- Upper deck of a small guarded camera drone. Datum: its centre, x right, y forward, mm.
- Four motors hang under it at (±53.7, ±53.7), each pushing up with 8 N at most. Their M2 screws lie on 9 or 12 mm circles, and a 3.5 mm screw head on each axis stands 1.1 mm into the deck.
- M3 screws hold it to standoffs at (±49, 0) and (±4, ±53.7).
- Flight boards hang below the middle by M2 screws on 20 or 25.5 mm squares.
- Three rubber dampers with 9 mm necks and 12 mm flanges button in at (±20.7, 58.5) and (0, 33).
- A 240 g battery lies on top; its strap, 20 x 1.5 mm, passes down at y = ±18. The battery lead, 8 mm thick, comes up at (8, -32).
- Dry air, up to 40 °C.
- 2,000 a year at a low price; the maker doesn't work carbon fibre.

Without carbon fibre, and with price first, I rout the deck from 3.5 mm phenolic laminate. It is a flat part with holes, so one sheet and one router program make it.

The arms run along the diagonals. They are 10 mm wide near the motors and about 12.7 mm between the windows, where the lever to the motor is 45 mm: 8 × 45 / (12.7 × 3.5² / 6) = 14 MPa, far below the laminate's 100 MPa or so. Windows beside the arms take out mass, and the rear one also passes the battery lead.

At each motor, four radial slots 2.2 mm wide take both screw circles, and a 4.5 mm hole clears the screw head. Both board patterns are drilled. Under the deck the strap runs between the board screws. On the 25.5 mm square their nuts, 4.6 mm over the corners, leave 20.9 mm for its 20 mm. On the 20 mm square the screws leave only 18 mm and the nuts 15.4 mm, so the 20 mm strap doesn't fit there. No shape of the deck cures this: the board sets the screws, and the strap has to pass between them. The lead engineer has to choose. Either boards on that square get a strap 15 mm wide, which passes the nuts with 0.4 mm to spare and suits the deck's slots, but holds the battery on a quarter less width; or only boards on the 25.5 mm square are fitted. The damper holes are 9 mm. The front two sit in ears of 7.5 mm radius, which leaves 3 mm of laminate round them for the flanges. The strap slots are 24 x 3 and 26 x 4.5 mm.

The model, in CadQuery:

```python
"""Top plate."""

import math
import cadquery as cq

WHEELBASE = 152
ARM = WHEELBASE / 2
MOTOR_XY = ARM / math.sqrt(2)
ROTORS = {  # name: (direction of its arm, 1 if it turns anticlockwise from above, direction of one blade)
    "front right": (45, -1, 53),
    "front left": (135, 1, 159),
    "rear left": (225, -1, 244),
    "rear right": (315, 1, 280),
}
M2_CLEAR = 2.2
M3_CLEAR = 3.2
TOP_T = 3.5
SIDE_POST_X = 49
END_POST_X = 4
SIDE_POSTS = [(x * SIDE_POST_X, 0) for x in (1, -1)]
TAIL_POSTS = [(x * END_POST_X, -MOTOR_XY) for x in (1, -1)]
NOSE_POSTS = [(x * END_POST_X, MOTOR_XY) for x in (1, -1)]
POSTS = SIDE_POSTS + TAIL_POSTS + NOSE_POSTS
STACK_PITCH, SMALL_STACK_PITCH = 25.5, 20  # the two standard M2 patterns of flight boards
CORNERS = [(1, 1), (-1, 1), (-1, -1), (1, -1)]
STACK = [(x * STACK_PITCH / 2, y * STACK_PITCH / 2) for x, y in CORNERS]
SMALL_STACK = [(x * SMALL_STACK_PITCH / 2, y * SMALL_STACK_PITCH / 2) for x, y in CORNERS]
DAMPER_X, DAMPER_Y, REAR_DAMPER_Y = 20.7, 58.5, 33
DAMPERS = [(DAMPER_X, DAMPER_Y), (-DAMPER_X, DAMPER_Y), (0, REAR_DAMPER_Y)]
MOTOR_PITCH, SMALL_MOTOR_PITCH, MOTOR_RELIEF = 12, 9, 4.5  # the standard M2 motor patterns
LOBE_R, LOBE_BLEND, LOBE_VALLEY, ARM_W, ARM_NECK = 3.3, 4, 10.7, 10, 11.5
POST_EAR_R, DAMPER_EAR_R, CENTRE_HOLE = 3.6, 7.5, 12
REAR_NOTCH, SIDE_NOTCH, FRONT_NOTCH, NOSE_NOTCH = (27.7, -38.6, -2.6), (38.6, 28, -2.2), (34, 46, -3.5), (9.5, 64.5, -5)
SIDE_WINDOW = [(22, -13, 4), (29.7, -20.7, 2), (46.3, 0, 1.2), (29.7, 20.7, 2), (22, 13, 4)]
FRONT_WINDOW = [(8, 25, 2), (15.8, 25, 3), (25.7, 35, 3), (21.5, 49.5, 3), (8, 49.5, 3)]
REAR_WINDOW = [(4, -48.5, 2), (20.8, -29.8, 1.2), (17.6, -26.6, 1.2)]
STRAP_SLOT_Y, FRONT_SLOT, REAR_SLOT = 16.3, (24, 3), (26, 4.5)
SIDE_SLOT_X, SIDE_SLOT = 16.5, (18, 3)
DAMPER_NECK = 9


def polar(r, angle):
    return r * math.cos(math.radians(angle)), r * math.sin(math.radians(angle))


def turned(x, y, angle):
    c, s = polar(1, angle)
    return x * c - y * s, x * s + y * c


def flipped(points):
    """The same outline on the left side."""
    return [(-x, *rest) for x, *rest in reversed(points)]


def symmetric(half):
    """A whole outline from its right half."""
    return half + flipped([p for p in half if p[0]])


def joined(arcs):
    """The closed outline of arcs (start, middle, end) and the straight lines between them."""
    last = arcs[0][0]
    path = cq.Workplane("XY").moveTo(last.x, last.y)
    for start, middle, end in arcs:
        if (start - last).Length > 1e-6:
            path = path.lineTo(start.x, start.y)
        if (end - start).Length > 1e-6:
            path = path.threePointArc(middle, end)
        last = end
    return path.close()


def rounded(corners):
    """A polygon of corners (x, y, radius)."""
    points, arcs = [cq.Vector(x, y) for x, y, _ in corners], []
    for k, (point, (_, _, r)) in enumerate(zip(points, corners)):
        back, on = (points[k - 1] - point).normalized(), (points[(k + 1) % len(points)] - point).normalized()
        half = math.acos(back.dot(on)) / 2
        leg = r / math.tan(half)
        arcs.append((point + back * leg, point + (back + on).normalized() * (r / math.sin(half) - r), point + on * leg))
    return joined(arcs)


def belt(circles):
    """The outline that runs anticlockwise round circles (x, y, radius); a negative radius is a hollow."""
    normals = [math.atan2(y1 - y0, x1 - x0) - math.acos((r0 - r1) / math.hypot(x1 - x0, y1 - y0)) for (x0, y0, r0), (x1, y1, r1) in zip(circles, circles[1:] + circles[:1])]
    arcs = []
    for k, (x, y, r) in enumerate(circles):
        sweep = math.copysign((math.copysign(1, r) * (normals[k] - normals[k - 1])) % math.tau, r)
        arcs.append(tuple(cq.Vector(x + r * math.cos(a), y + r * math.sin(a)) for a in (normals[k - 1], normals[k - 1] + sweep / 2, normals[k])))
    return joined(arcs)


def motor_pad(direction):
    """The four lobes at the end of an arm."""
    lobe = MOTOR_PITCH / 2 / math.sqrt(2)
    side = [(-ARM_NECK, -ARM_W / 2 - LOBE_BLEND, -LOBE_BLEND), (-lobe, -lobe, LOBE_R), (0, -LOBE_VALLEY, -LOBE_BLEND), (lobe, -lobe, LOBE_R)]
    whole = side + [(LOBE_VALLEY, 0, -LOBE_BLEND)] + [(d, -o, r) for d, o, r in reversed(side)]
    return [(*turned(ARM + d, o, direction), r) for d, o, r in whole]


MOTORS = [polar(ARM, direction) for direction, _, _ in ROTORS.values()]

x, y, r = SIDE_NOTCH
outline = [(*TAIL_POSTS[0], POST_EAR_R), REAR_NOTCH, *motor_pad(-45), (x, -y, r), (*SIDE_POSTS[0], POST_EAR_R), SIDE_NOTCH, *motor_pad(45), FRONT_NOTCH, (*DAMPERS[0], DAMPER_EAR_R), NOSE_NOTCH]
plate = belt(symmetric(outline)).extrude(TOP_T)
for window in (SIDE_WINDOW, flipped(SIDE_WINDOW), FRONT_WINDOW, flipped(FRONT_WINDOW), symmetric(REAR_WINDOW)):
    plate = plate.cut(rounded(window).extrude(TOP_T))
for way, slot in ((1, FRONT_SLOT), (-1, REAR_SLOT)):
    plate = plate.cut(cq.Workplane("XY").center(0, way * (STRAP_SLOT_Y + slot[1] / 2)).slot2D(*slot).extrude(TOP_T))
plate = plate.cut(cq.Workplane("XY").rarray(2 * SIDE_SLOT_X, 1, 2, 1).slot2D(*SIDE_SLOT, 90).extrude(TOP_T))
for motor in MOTORS:
    plate = plate.cut(
        cq.Workplane("XY")
        .center(*motor)
        .circle(MOTOR_RELIEF / 2)
        .polarArray((MOTOR_PITCH + SMALL_MOTOR_PITCH) / 4, 0, 360, 4)
        .slot2D((MOTOR_PITCH - SMALL_MOTOR_PITCH) / 2 + M2_CLEAR, M2_CLEAR)
        .extrude(TOP_T)
    )
for places, d in (([(0, 0)], CENTRE_HOLE), (POSTS, M3_CLEAR), (STACK + SMALL_STACK, M2_CLEAR), (DAMPERS, DAMPER_NECK)):
    plate = plate.faces(">Z").workplane(origin=(0, 0, TOP_T)).pushPoints(places).hole(d)

result = plate
```
